- Keeps moist air away from a thermoelectric module clamped between two aluminium plates.
- Datum: the module's centre; y negative is the front. The module is 40 x 40 mm.
- Gap to fill: 3.5 mm, between an upper plate of 75 x 51 mm and a lower one of 84 x 88 mm.
- M4 clamp screws pass through at (±28, 0).
- The module's two leads, 1.8 mm thick, leave its front edge at x ±17 and dip into grooves in the lower plate, 2 mm wide and 2 mm deep, which run out to its front edge.
- A foam wall 5 mm thick, 88 x 64 mm outside with 6 mm corners, stands on this part's border.
- Screw heads 8 mm wide at (±24, ±39.5) must stay clear.
- Up to 120 °C above, in a fault; condensation.
- Number needed: 4,000 a year.

Closed-cell EPDM foam doesn't soak up condensate and stands the heat. Sheet 5 mm thick is squeezed to 3.5 mm, which is 30%: enough to seal except at the leads, which get silicone as well, while the module still takes nearly all of the clamping force.

A steel-rule die cuts the outline in one stroke. It is 88 x 64 mm, the footprint of the foam wall, and ends 3.5 mm from the screw heads. It overhangs the lower plate by 2 mm at each end, so there the wall has only 3 mm of firm support.

The opening fits the module at 40 mm square. Two notches, 5 mm wide, run 5 mm past its front edge and give the leads room to bend down into their grooves. Foam alone would let moist air in there: the notches end only 0.5 mm short of the upper plate's front edge, so next to no squeezed foam is left in front of them, and a 1.8 mm lead doesn't fill its 2 mm groove. So both notches, and the grooves under them and over the 7 mm from there to the gasket's front edge, are filled with neutral-cure silicone, which stands the heat and doesn't corrode aluminium. The grooves are filled round the leads before the gasket is laid on, and the notches after it, to about 4 mm above the lower plate: the upper plate then presses into the silicone, but doesn't spread it far over the module. The silicone sets slowly, from the grooves' front ends, but stops the air from the start. The 5 mm screw holes leave a 5.5 mm web to the opening, wider than the sheet is thick, so that the die doesn't tear it.

CAD program (OpenSCAD, mm):

```openscad
// Gasket.

$fn = 96;

module_w = 40;
clamps = [[-28, 0], [28, 0]];
notch = 5;  // for the leads; filled with silicone, as are the grooves below
foam_w = 88;
foam_d = 64;
foam_r = 6;
gasket_t = 5;
gasket_hole = 5;

module gasket_outline() {
    difference() {
        offset(r = foam_r)
            square([foam_w - 2 * foam_r, foam_d - 2 * foam_r], center = true);
        square(module_w, center = true);
        for (side = [-1, 1])
            translate([side * (module_w - notch) / 2, -module_w / 2])
                square([notch, 2 * notch], center = true);
        for (p = clamps)
            translate(p)
                circle(d = gasket_hole);
    }
}

linear_extrude(gasket_t)
    gasket_outline();
```
